A microscope's fine knob drives its focus pinion through a small gear train, in which this part is used three times. Heights are in mm above the train's floor.

- Link a driving gear of 13 teeth (shift +0.3, at 8.8 to 12.8) to a driven wheel of 41 teeth (shift -0.3, at 0.2 to 3.2). Both have module 0.4 and share the main axis.
- Reduce at least 68:1 in all.
- Run on 2.5 mm steel pins: one copy on the main axis between those two gears, two on a second axis 10.8 mm away, between 0 and 11.3.
- Stay within 19.9 mm of the main axis, where the knob's wall begins.
- Pass 700 N mm at the driven wheel when the focus is forced against its stop.
- Greased for life, 5 to 40 °C.
- 60,000 a year.

Three copies make four meshes. With 13 and 41 teeth each they reduce (41/13)⁴ = 99:1; three meshes would give only 31. Both gear pairs fit the 10.8 mm between the axes, and the widest point lies 10.8 + 8.5 = 19.3 mm out, inside the knob's wall.

The small gear is 3.3 mm long and the wheel 2 mm. The small one must be the longer, because the wheels overlap in plan and have to pass one another. With 3 mm or less, the lowest wheel would touch the driven one.

Worst loaded are the small teeth at the slow end: 700/8.2 = 85 N, or about 85/(3 x 0.4 x 0.35) = 200 MPa at the root. That rules out plastic and calls for alloy steel.

The small teeth end right against the wheel, where a hob has no room to run out. At 60,000 a year, metal injection moulding forms both sets at once. The 2.6 mm bore turns freely on its pin.

CAD program (CadQuery, mm):

```python
"""Compound gear.

z = 0 is the free end of the small gear, not the train's floor:
the three copies start 0.2, 3.3 and 5.7 above that floor, all this way up.
"""

from math import acos, cos, degrees, pi, radians, sin, tan
import cadquery as cq

BACKLASH = 0.05
# module, teeth, shift
SMALL, LARGE = (0.4, 13, 0.3), (0.4, 41, -0.3)  # four meshes reduce 99:1
FINE_D = 2.5


def polar(r, angle):
    return r * cos(radians(angle)), r * sin(radians(angle))


def toothed(gear, start, end):
    """An involute spur gear of 20 degrees, with a tooth on +x."""
    m, n, shift = gear
    involute = lambda a: tan(a) - a
    base, root, tip = m * n / 2 * cos(radians(20)), m * (n / 2 + shift - 1.25), m * (n / 2 + shift + 1)
    at_base = (pi / 2 + 2 * shift * tan(radians(20)) - BACKLASH / m) / n + involute(radians(20))
    low = max(base, root)
    middle = (low + tip) / 2
    at_low, at_middle, at_tip = [degrees(at_base - involute(acos(base / r))) for r in (low, middle, tip)]

    profile = cq.Workplane("XY", origin=(0, 0, start)).moveTo(*polar(root, -at_low))
    for k in range(n):
        turn = 360 * k / n
        if k > 0:
            profile = profile.lineTo(*polar(root, turn - at_low))
        if root < low:
            profile = profile.lineTo(*polar(low, turn - at_low))
        profile = (
            profile.threePointArc(polar(middle, turn - at_middle), polar(tip, turn - at_tip))
            .lineTo(*polar(tip, turn + at_tip))
            .threePointArc(polar(middle, turn + at_middle), polar(low, turn + at_low))
        )
        if root < low:
            profile = profile.lineTo(*polar(root, turn + at_low))
    return profile.close().extrude(end - start)


result = (
    toothed(SMALL, 0, 3.3)
    .union(toothed(LARGE, 3.3, 5.3))
    .cut(cq.Workplane("XY").circle((FINE_D + 0.1) / 2).extrude(6))
)
```
